Between the battery bay and the front bay of a welded steel hull stands a cross wall. It keeps the side plates square where the track frames push on them, and lets cables and hoses through.

Datum: the hull's centre line (y) and the floor (z), in mm.
- Side plates: inner faces at y ±182. Belly: top at z 49. Deck: underside at z 349. All are weldable steel.
- The seams between belly and sides may stand 4 mm into the lower corners.
- Each side plate brings a bending moment of 1.9 kN m into the wall's plane.
- Five bought rubber grommets, 34 bore × 40 seat × 5 groove, at (95, 321), (±148, 266) and (±148, 90).
- Two M6 cover screws at y ±94 come 0.4 mm through the deck and overlap the wall's front face by 1 mm.
- Quantity: 150 a year.

A flat plate does this job: S355, laser-cut, welded in with the hull.

The grommets' 5 mm groove sets the thickness, and strength agrees. Not counting the thin bridge over the highest grommet, the weakest section is at y 148, where two 40 mm holes lie above each other in the 300 mm height. It keeps a section modulus of about 50,000 mm³, so 1.9 kN m gives some 38 MPa.

The lower corners are cut off by 6 mm, which clears the seams between belly and sides. Without this the plate would ride on the beads and stand off the belly.

Two notches in the top edge, 14 mm wide and 4 mm deep, give the cover screws' tips room. The notch at y 94 lies above the highest grommet and leaves a 4 mm bridge. That bridge carries little, since the deck is welded along the same edge.

The part in FreeCAD (millimetres):

```python
"""Middle bulkhead."""

import FreeCAD as App
import Part
from FreeCAD import Vector

SIDES = -1, 1
CLEARANCE = 43
HULL_Y = 188
SIDE_T = 6
PLATE_T = 6
INNER_Y, FLOOR_Z = HULL_Y - SIDE_T, CLEARANCE + PLATE_T
DECK_Z = 355
BULKHEAD_T = 5
HOOD_SCREWS = [(853, -94), (853, 94)]
POLE_Y = 95
INLET = (-146, 266)
GROMMET_D = 40
HOSE_Z = 90
MIDDLE_GROMMETS = [(POLE_Y, 321), *[(side * y, z) for y, z in ((148, INLET[1]), (148, HOSE_Z)) for side in SIDES]]


def across(half):
    """The corners of an outline that is symmetric about its second axis."""
    return [*half, *[(-u, v) for u, v in half[::-1]]]


corners = across([(INNER_Y - 6, FLOOR_Z), (INNER_Y, FLOOR_Z + 6), (INNER_Y, DECK_Z - PLATE_T)])
points = [Vector(0, y, z) for y, z in corners]
wall = Part.Face(Part.makePolygon([*points, points[0]])).extrude(Vector(BULKHEAD_T, 0, 0))

cuts = [
    Part.makeCylinder(GROMMET_D / 2, BULKHEAD_T, Vector(0, y, z), Vector(1, 0, 0))
    for y, z in MIDDLE_GROMMETS
]
for _, y in HOOD_SCREWS:
    # room for the hood screws' tips
    notch = Part.makeBox(BULKHEAD_T, 14, 8, Vector(0, y - 14 / 2, DECK_Z - PLATE_T - 8 / 2))
    cuts.append(notch.makeFillet(2, [e for e in notch.Edges if e.BoundBox.XLength > BULKHEAD_T / 2]))

result = wall.cut(cuts)
Part.show(result)
```
